Left half of a toy dinosaur's tipping head, 60,000 a year. Places are forward and up from the hinge axis, mouth open. The right half meets it on the middle plane, with 2.3 mm screws at (49, 54.5), (52, 33.5), (-10.5, 52) and (-13, 10.5).

The 2.5 mm hinge pin ends 25 mm out; the neck's hood round it has a 12.8 mm radius and ends 19.4 out. Two plates, each 1.5 mm thick, are held between the halves: the crest's, 21 wide, through (5, 45.5) and rising 10°, and the palate's, 56.6 wide, through (28.8, 18.1) and rising 19°. An eye lens, 29.5 x 22 mm, sits at (7, 44.5), with fixing holes 39 apart on a 10° line, 19 out. A 13 x 6.6 mm nostril lies at (69.3, 51.5), 19.3 out, and faces forward, 53° off straight sideways. A board has holes 38 apart round (-2, 28.5), also at 10°, 10 out. A copper touch foil, 28 x 12 mm, is stuck under the top of the snout, 37 to 65 forward and 2.5 to 14.5 out. The head may be pulled with 90 N, or dropped.

The shape is a sculpted shell that also has to hold seven things, so it is one ABS moulding with a 2 mm wall. The fine creases round the eye are up to 1 mm deep and don't show inside, so they leave only 1 mm there; the first mouldings must be dropped on that side. Everything inside points toward the middle plane, and the skin leans in by 3%, so it all draws one way, the nostril's opening included. That slants 53° to the draw, which sets its inner edge 2 x tan 53° = 2.7 mm aside from its outer one. Core and cavity can meet in it, but round ends, of 3.3 mm radius, would catch by about 0.3 mm. Its ends are therefore flats along the draw with 1.5 mm corners: such a flat is 6.6 - 2 x 1.5 = 3.6 mm wide, more than the 2.7, so nothing catches. The opening's length stands square to the draw, because flats only 3° askew would still catch by 0.1 mm. The flats have no draft over their 2 / cos 53° = 3.3 mm, so the mould is polished there along the draw. One nostril piece serves both sides: its designer is asked for the same flat ends, 0.06 mm smaller all round, and the right half's designer for the mirror image of this opening.

The hinge boss starts 19.8 mm out, 0.4 clear of the hood, and its 2.7 mm bore holds 5.2 mm of the pin. A 90 N pull gives 45 / (2.5 x 5.2) = 3.5 MPa. The inside is hollowed round the hood with 2.9 mm to spare, and 2.2 at its ends. Only the boss and the screw post at (-13, 10.5) stand nearer; the post is 1.7 mm off.

The halves close blind over crest and palate. Their plates therefore slip into forked ribs with flared mouths. Four screw posts enter the right half by 1 mm, and a lip 0.9 mm thick and 1.2 high lines up the seam.

Lens and board each get two 4.3 mm posts with pilot holes. The lens's opening has 0.1 mm of clearance and widens inward, because the lens goes in from behind.

The part in CadQuery (millimetres):

```python
"""Head left. x forward, y up, z toward the right, from an origin on the floor under the toy: the hinge axis is at (31.9, 141.5).
head_half builds the half toward positive z; the last line mirrors it to its place, toward negative z."""

import math
import cadquery as cq

WALL = 2.0  # head, torso and jaw
RIB = 1.2
DRAFT = 0.7  # degrees, on posts and ribs
LEAN = 0.03  # draft of the sculpted skins, as a slope
SKIRT, RELIEF_FADE = 3, 10  # a skin runs this far past its parting; its relief reaches full height this far above it
FAR = 60  # beyond any wall
LIP_OUT, LIP_IN, LIP_H = 0.95, 1.85, 1.2  # seam lip, measured in from the skin
PILOT_D = 1.85
POST_D, TUBE_D = 4.3, 7.2  # screw post, the tube round a well
SPIGOT, SEAT = 1.0, 2.8  # a post enters its tube; a screw head bears this far above the joint
USUAL = 8
LEAD, FUNNEL = 0.3, 1.2  # lead-in chamfers; the wide one of a fork that closes blind
HEAD = (((31, 0, 174, 32, 39, 32, 0, 2.2, 1),  # skull
         (74, 0, 181, 39, 27, 24, 5, 2.6, 24),  # snout
         (33, 13, 159, 22, 25, 23, 2, 2.3, 12),  # cheek
         (77, 9, 163, 34, 23, 19, 17, 2.7, 14),  # upper lip
         (35, 15, 194, 23, 20, 13, 0, 2.1, 8),  # brow
         (100, -9, 127, 60, 900, 30, 23, 4, -14)),  # turn of the lip
        ((5, ((14, 181, 0), (17, 191, 3), (24, 199, 6.5), (34, 203, 8), (44, 203, 8.5), (54, 200, 8), (63, 196, 5), (72, 195, 2), (82, 196, 1), (92, 198, 3.5), (100, 199, 4))),  # brow and snout ridge
         (9, ((73, 186, -1), (69, 174, -1), (63, 162, 0))),  # hollow of the snout
         (11, ((39, 186, -3),)),  # eye socket
         (8, ((16, 172, 0.5), (26, 161, 1.5), (44, 162, 1.5), (58, 171, 2), (61, 186, 1.5))),  # cheek bone
         (2.2, ((21, 185, 0.5), (25, 177, 1.8), (32, 173, 1.8), (40, 172, 1.8), (50, 176, 1.8), (56, 184, 1.8), (57, 192, 1))),  # lower lid
         (2, ((20, 181, 0), (26, 171, -1), (38, 167.5, -1), (51, 171.5, -1), (58, 180, -0.7), (60.5, 189, 0))),  # crease under it
         (1.8, ((17, 183, 0.4), (22, 187, 1.2), (29, 193.5, 1.5), (38, 197.5, 1.5), (47, 198, 1.5), (56, 195, 1.3), (64, 194, 0))),  # upper lid
         (1.6, ((15, 185, 0), (21, 190, -0.7), (28, 196, -1), (37, 200, -1), (47, 200.5, -1), (57, 197.5, -1), (68, 195.5, 0))),  # crease over it
         (2.4, ((14, 189, 0), (20, 196, 0.8), (27, 200, 1.4), (37, 203.5, 1.4), (48, 204, 1.4), (58, 201, 1.4), (72, 198, 0))),  # edge of the brow
         (2.5, ((42, 152, 0), (50, 158, 1.2), (59, 157, 0)))),  # corner of the mouth
        ((36, 174), (80, 181)), (36, 42, 32), (96, 80))
HEAD_CREST = (((-29.7, 16), (-26, 28.5), (-22, 24.5), (-17, 33.5), (-12.5, 28.5), (-7, 35.5), (-1.5, 29), (4.5, 35.5), (12.5, 26.5), (18.5, 31), (31, 12.5)),
              ((6, 3), (23, 9), (20, 7), (14, 10), (0, 3)))
HOOD = 12.8, 19.8  # radii of the collar's hood, across the hinge and along it
HEAD_SCREWS = (81, 196), (84, 175), (21.5, 193.5), (19, 152)
LIP_LINE = (35.5, 125), (36.5, 139), (45, 150.5), (51, 153.5), (64, 153), (76, 155.5), (92, 160.5), (106, 167.5), (125, 179), (125, 125)
EYE_TOP = (24.5, 186), (30, 192.5), (38, 196.5), (46, 197), (54, 193.5)
EYE_BOTTOM = (54, 193.5), (53, 185), (48, 178), (39, 175), (29.5, 178), (24.5, 186)
EYE_AT, EYE_TILT = (39, 186), 10
EYE_BALL, EYE_R = (36.5, 185, 12.5), 26
EYE_SEAT = 19
EYE_EARS = 19.5
NOSTRIL_AT, NOSTRIL_WAY, NOSTRIL_UP = (101.3, 193, 19.3), (0.75, 0.3, 0.6), (-0.3, 0.75, 0)  # up is square to the way and to the draw, so that the flat ends lie along the draw
NOSTRIL_L = 13
NOSTRIL_W = 6.6
NOSTRIL_ROUND = 1.5  # its corners; the flats between them are wider than the slant through the wall, so that core and cavity part
CREST_AT, CREST_TILT, CREST_FORKS, CREST_TIP = (37, 187), 10, (-28, 31), 3
PLATE_T = 1.5
CREST_HALF = 10.5
HEAD_BOARD_AT, HEAD_BOARD_TILT, HEAD_BOARD_Y, HEAD_BOARD_HOLES = (30, 170), 10, 10, 19  # in the left half, sockets toward the open side
PALATE_AT, PALATE_TILT, PALATE_ROOF, PALATE_FORKS = (63, 153), 19, 7, (3, 19)
PALATE_EAR, PALATE_BACKING, PALATE_TOP = 28.3, 38, PALATE_ROOF + PLATE_T  # ears, and the head's ribs behind the front teeth
NECK_AT, NECK_TILT = (30, 115), 24
HINGE, HINGE_D, HINGE_L, HINGE_BOSS, HOOD_GAP = (-9, 25), 2.5, 50, 19.8, 2.9


def sin(a):
    return math.sin(math.radians(a))


def cos(a):
    return math.cos(math.radians(a))


def tan(a):
    return math.tan(math.radians(a))


def polar(r, a, about=(0, 0)):
    return about[0] + r * cos(a), about[1] + r * sin(a)


def depth_in(lumps, x, h, z):
    """How far a point lies outside the blended lumps; they lean in from the parting by LEAN, the draft."""
    f = 1000
    for cx, ch, cz, rx, rh, rz, tilt, n, blend in lumps:
        c, s = cos(tilt), sin(tilt)
        u, v, w = abs((x - cx) * c + (z - cz) * s) / rx, max(h - ch, 0) / rh, abs((z - cz) * c - (x - cx) * s) / rz
        m = (u ** n + v ** n + w ** n) ** (1 / n)
        d = (m - 1) / math.hypot((u / m) ** (n - 1) / rx, (v / m) ** (n - 1) / rh, (w / m) ** (n - 1) / rz) if m > 1e-6 else -min(rx, rh, rz)
        d = d if blend > 0 else -d
        f = (min(f, d) if blend > 0 else max(f, d)) - max(1 - abs((f - d) / blend), 0) ** 3 * blend / 6
    return f + LEAN * h


def skin_point(lumps, start, way, inset):
    """Where a line from start leaves the lumps, inset under their skin."""
    out = lambda t: depth_in(lumps, *(p + t * q for p, q in zip(start, way))) + inset
    a, b = 0, 0.5
    fa, fb = out(a), out(b)
    while fb < 0:
        a, fa, b = b, fb, b + min(max(-fb, 0.5), 6)
        fb = out(b)
    for _ in range(5):
        t = a - fa * (b - a) / (fb - fa)
        f = out(t)
        a, fa, b, fb = (t, f, b, fb) if f < 0 else (a, fa, t, f)
    return [p + t * q for p, q in zip(start, way)]


def dabs(relief):
    """A relief's lines as a row of soft dabs: x, z, height, width."""
    row = []
    for width, path in relief:
        row += [(*path[0], width)] if len(path) == 1 else []
        for a, b in zip(path, path[1:]):
            length = math.dist(a[:2], b[:2])
            count = math.ceil(2 * length / width)
            for k in range(count):
                x, z, high = (u + (v - u) * (k + 0.5) / count for u, v in zip(a, b))
                row.append((x, z, high * length / count / width / math.sqrt(math.pi), width))
    return row


def raised(row, x, h, z):
    """A point of the skin lifted by the relief's dabs, which fade out toward the parting."""
    fade = min(max(h / RELIEF_FADE, 0), 1)
    lift = sum(high * math.exp(-q) for px, pz, high, width in row if (q := ((x - px) ** 2 + (z - pz) ** 2) / width ** 2) < 12)
    return x, z, h + lift * fade * fade * (3 - 2 * fade)


def spline_wire(points):
    """A smooth open wire with its points at even parameters."""
    return cq.Wire.assembleEdges([cq.Edge.makeSpline([cq.Vector(*p) for p in points], parameters=list(range(len(points))))])


def under_skin(wires, past):
    """The solid between the skin lofted through the wires and the plane z = -past."""
    skin = cq.Workplane(obj=cq.Solid.makeLoft(wires)).faces("%BSPLINE").val()
    stock = cq.Solid.makeBox(600, 600, 100, cq.Vector(-300, -300, -past))
    return sorted(stock.split(skin).Solids(), key=lambda part: part.Volume())[-2]


def sculpt(form, inset=0.0, past=0.0):
    """One smooth solid that stands on the plane XY (or reaches past it): the form's skin, or the room inset under it."""
    lumps, relief, ((ax, az), (bx, bz)), (rx, rh, rz), (nu, nv) = form
    if inset > 0:  # fine lines don't show inside
        relief, nu, nv = tuple(line for line in relief if line[0] > 3), max(nu * 2 // 3, 18), max(nv * 2 // 3, 14)
    row, grid = dabs(relief), []
    length = math.hypot(bx - ax, bz - az)
    ahead_x, ahead_z = (bx - ax) / length, (bz - az) / length
    for i in range(nu + 1):
        grid.append([])
        for j in range(nv + 1):
            p, q = 2 * i / nu - 1, 2 * j / nv - 1
            u, v = p * math.sqrt(1 - q * q / 2), q * math.sqrt(1 - p * p / 2)
            r = max(math.hypot(u, v), 1e-9)
            du, dv, dh = rx * u / r * sin(90 * r), rz * v / r * sin(90 * r), rh * cos(90 * r)
            size, k = math.hypot(du, dv, dh), (1 + u) / 2
            start = ax + k * (bx - ax), -SKIRT, az + k * (bz - az)
            way = (du * ahead_x - dv * ahead_z) / size, dh / size, (du * ahead_z + dv * ahead_x) / size
            grid[-1].append(raised(row, *skin_point(lumps, start, way, inset)))
    return under_skin([spline_wire(points) for points in grid], past)


def spikes(form, inset=0.0, past=0.0):
    """A fin with a saw-tooth ridge, lofted through arches; it stands on the plane XY."""
    ridge, flanks = form
    back, front, low = ridge[0][0] - 2.5, ridge[-1][0] + 2.5, -8
    flank = cq.Edge.makeBezier([cq.Vector(*p) for p in flanks])
    line, arches = outline([(back, low), *ridge, (front, low)], 0, CREST_TIP, -inset), []
    count = round(line.Length() / 1.4)
    places = [line.positionAt(k / count) for k in range(count)]
    for x, h in sorted((p.x, p.y) for p in places if p.y > -SKIRT):
        shoulder, wide, _ = flank.positionAt(min(max((x - back) / (front - back), 0), 1)).toTuple()
        shoulder = min(shoulder, h - 3)
        heights = [low + (h - low) * sin(9 * k) for k in range(10)]
        half = [((wide - inset + LEAN * (shoulder - z)) * (1 - (max(z - shoulder, 0) / (h - shoulder)) ** 1.9) ** (1 / 1.9), z) for z in heights]
        arches.append(spline_wire([(x, y, z) for y, z in half + [(0, h)] + [(-y, z) for y, z in half[::-1]]]))
    return under_skin(arches, past)


def turned(at, profile):
    """A solid of revolution about z from its (radius, z) corners."""
    plane = cq.Plane(origin=(*at, 0), xDir=(cos(37), sin(37), 0), normal=(sin(37), -cos(37), 0))
    corners = [(0, profile[0][1]), *profile, (0, profile[-1][1])]
    return cq.Workplane(plane).polyline(corners).close().revolve(360, (0, 0), (0, 1)).val()


def post(at, tip, root, d, draft=DRAFT):
    """A round post, or the hole that one leaves: d across at z = tip, and wider by its draft at z = root."""
    return turned(at, [(d / 2, tip), (d / 2 + (root - tip) * tan(draft), root)])


def bore(at, mouth, floor, d, draft=0.55):
    """A hole with a lead-in at its mouth; it is d across half way down."""
    more = (floor - mouth) / 2 * tan(draft)
    return turned(at, [(d / 2 + more + LEAD + 0.1, mouth - 0.1), (d / 2 + more, mouth + LEAD), (d / 2 - more, floor)])


def outline(corners, z=0.0, r=0.0, grow=0.0):
    """A polygon with corners of radius r, grown on all sides."""
    points = [cq.Vector(*p, z) for p in corners]
    turn = math.copysign(1, sum(a.x * b.y - a.y * b.x for a, b in zip(points, points[1:] + points[:1])))
    marks = []
    for a, b, c in zip(points[-1:] + points[:-1], points, points[1:] + points[:1]):
        u, v = (b - a).normalized(), (c - b).normalized()
        bend = math.atan2(u.cross(v).z * turn, u.dot(v))
        out = cq.Vector((u + v).y, -(u + v).x, 0).normalized() * turn
        tip = b + out * (grow / math.cos(bend / 2))
        radius = r and max(min(r, 0.48 * min((b - a).Length, (c - b).Length) / math.tan(abs(bend) / 2)) + math.copysign(1, bend) * grow, 0.1)
        run = radius * math.tan(abs(bend) / 2)
        marks.append((tip - u * run, tip - out * math.copysign(radius / math.cos(bend / 2) - radius, bend), tip + v * run))
    edges = []
    for mark, after in zip(marks, marks[1:] + marks[:1]):
        edges += ([cq.Edge.makeThreePointArc(*mark)] if r else []) + [cq.Edge.makeLine(mark[2], after[0])]
    return cq.Wire.assembleEdges(edges)


def block(corners, tip, root, r=0.0, draft=DRAFT):
    """A prism that has this outline at z = tip and is wider by its draft at z = root."""
    return cq.Solid.makeLoft([outline(corners, tip, r), outline(corners, root, r, (root - tip) * tan(draft))], True)


def rect(at, length, width, angle=0):
    return [(at[0] + u * cos(angle) - v * sin(angle), at[1] + u * sin(angle) + v * cos(angle))
            for u, v in ((length / 2, -width / 2), (length / 2, width / 2), (-length / 2, width / 2), (-length / 2, -width / 2))]


def fork(at, angle, thickness, edge, grip=2.5, prong=2.2, lead=FUNNEL):
    """A rib from a half shell's wall whose notch, with a flared mouth, takes the edge of a plate that lies at that angle."""
    rib, slope = block(rect(at, RIB, thickness + 2 * prong, angle), edge - grip, FAR, draft=0.55), (grip - lead) * tan(0.55)
    steps = (edge, 0), (edge - grip + lead, slope), (edge - grip - 0.1, slope + lead + 0.1)
    return rib.cut(cq.Solid.makeLoft([outline(rect(at, 3 * RIB, thickness + 0.1 + 2 * more, angle), z) for z, more in steps], True))


def screw_columns(places):
    """What stands in the half shell at its screws: posts."""
    return [post(p, -5, FAR, POST_D - 0.08, 0.55) for p in places]


def screw_spigots(places):
    """The ends of the posts, which cross the parting."""
    return [turned(p, [(POST_D / 2 - LEAD, -SPIGOT), (POST_D / 2, LEAD - SPIGOT), (POST_D / 2, 0)]) for p in places]


def screw_holes(places):
    return [bore(p, -SPIGOT, USUAL - SEAT + 0.7, PILOT_D) for p in places]


def seam_strip(form, outer, inner, z0, z1):
    """A strip along a form's parting, from outer to inner under its skin."""
    (ax, az), (bx, bz) = form[2]
    middle = (ax + bx) / 2, 0, (az + bz) / 2
    rims = []
    for inset in (outer, inner):
        points = [skin_point(form[0], middle, (cos(a), 0, sin(a)), inset) for a in range(0, 360, 4)]
        rims.append(cq.Wire.assembleEdges([cq.Edge.makeSpline([cq.Vector(p[0], p[2], z0) for p in points], periodic=True)]))
    return cq.Solid.extrudeLinear(rims[0], rims[1:], cq.Vector(0, 0, z1 - z0))


def in_neck(t, n):
    """Side view of a point given along the jaw and up the neck."""
    return polar(n, 90 - NECK_TILT, polar(t, -NECK_TILT, NECK_AT))


# half shells: x forward, y up, z toward the right; the crest's own z points up from its plate
CREST = cq.Plane(origin=(*CREST_AT, 0), xDir=(cos(CREST_TILT), sin(CREST_TILT), 0), normal=(-sin(CREST_TILT), cos(CREST_TILT), 0)).location
HINGE_AT = in_neck(*HINGE)
NOSTRIL = cq.Plane(origin=NOSTRIL_AT, xDir=cq.Vector(NOSTRIL_UP).cross(cq.Vector(NOSTRIL_WAY)), normal=NOSTRIL_WAY).location


def eye_prism(grow, z0, z1, draft=1.2):
    """The eye's outline, grown; it is wider toward the inside of the head."""
    def rim(z, more):
        k = 1 + (grow + more) / 12
        return cq.Wire.assembleEdges([
            cq.Edge.makeSpline([cq.Vector(EYE_AT[0] + (x - EYE_AT[0]) * (1 + (k - 1) * 0.8), EYE_AT[1] + (y - EYE_AT[1]) * k, z) for x, y in line])
            for line in (EYE_TOP, EYE_BOTTOM)])
    return cq.Solid.makeLoft([rim(z, (EYE_BALL[2] + EYE_R - z) * tan(draft)) for z in (z0, z1)], True)


def eye_ears():
    return [polar(s * EYE_EARS, EYE_TILT, EYE_AT) for s in (1, -1)]


def nostril_prism(z0, z1):
    prism = cq.Workplane("XY", origin=(0, 0, z0)).rect(NOSTRIL_W, NOSTRIL_L).extrude(z1 - z0)
    return prism.edges("|Z").fillet(NOSTRIL_ROUND).val()


def hood_room():
    """Where the head passes the collar's hood."""
    rx, ry = HOOD[0] + HOOD_GAP, HOOD[1] + 1.8
    return (cq.Workplane("YZ", origin=(*HINGE_AT, 0))
            .moveTo(0, -ry).ellipseArc(rx, ry, -90, 90).close()
            .revolve(360, (0, 0), (0, 1)))


def mouth_opening():
    return block(LIP_LINE, -5, FAR, 9, draft=0.6)


def head_board_posts():
    return [polar(s * HEAD_BOARD_HOLES, HEAD_BOARD_TILT, HEAD_BOARD_AT) for s in (1, -1)]


def palate_backing():
    """A rib over the palate's front, ramped where the palate slides under it."""
    at, tip = polar(PALATE_TOP + 2.65, PALATE_TILT + 90, polar(PALATE_BACKING, PALATE_TILT, PALATE_AT)), 14
    steps = (tip, 5 - 2 * FUNNEL, 0), (tip + FUNNEL, 5, 0.02), (FAR, 5, (FAR - tip) * tan(0.55))
    return cq.Solid.makeLoft([outline(rect(at, RIB, high, PALATE_TILT), z, 0, grow) for z, high, grow in steps], True)


def group(shapes):
    return cq.Workplane("XY").newObject(shapes)


def head_half():
    """The left half, with the posts, the seam lip and the head board."""
    posts = [(p, EYE_SEAT) for p in eye_ears()] + [(p, HEAD_BOARD_Y) for p in head_board_posts()]
    inside = screw_columns(HEAD_SCREWS) + [post(p, seat, FAR, POST_D) for p, seat in posts]
    inside += [fork(polar(PLATE_T / 2, CREST_TILT + 90, polar(x, CREST_TILT, CREST_AT)), CREST_TILT, PLATE_T, CREST_HALF - 1.4, 3.5, 4.5) for x in CREST_FORKS]
    inside += [fork(polar(PALATE_ROOF + PLATE_T / 2, PALATE_TILT + 90, polar(x, PALATE_TILT, PALATE_AT)), PALATE_TILT, PLATE_T, PALATE_EAR - 1.4, 1.4, 5, LEAD) for x in PALATE_FORKS]
    inside += [palate_backing(), post(HINGE_AT, HINGE_BOSS - 1, FAR, 6)]
    room = cq.Workplane(obj=sculpt(HEAD, WALL, 2)).cut(group(inside))

    crest_span = cq.Solid.makeBox(CREST_FORKS[1] - CREST_FORKS[0] + 9, 10, FAR + 1, cq.Vector(CREST_FORKS[0] - 4.5, -5, -1)).moved(CREST)
    lip = seam_strip(HEAD, LIP_OUT, LIP_IN, -LIP_H, 0).cut(crest_span)
    hood = hood_room().cut(group([post(HINGE_AT, HINGE_BOSS, FAR, 5.9), post(HEAD_SCREWS[3], -5, FAR, TUBE_D + 0.4)]))
    crest = spikes(HEAD_CREST, -0.15).moved(CREST).cut(post(HEAD_SCREWS[2], -12, 12, TUBE_D + 1, 0))
    openings = [eye_prism(0.1, EYE_SEAT, FAR), nostril_prism(-5, 5).moved(NOSTRIL), bore(HINGE_AT, HINGE_BOSS, HINGE_L / 2 + 0.25, HINGE_D + 0.2),
                *[bore(p, seat, seat + 7.7, PILOT_D) for p, seat in posts], *screw_holes(HEAD_SCREWS)]

    return (cq.Workplane(obj=sculpt(HEAD))
            .cut(room)
            .union(group([*lip.Solids(), *screw_spigots(HEAD_SCREWS)]))
            .cut(group([mouth_opening()]))
            .cut(hood)
            .cut(group([crest]))
            .cut(group(openings)))


result = head_half().mirror("XY")
```
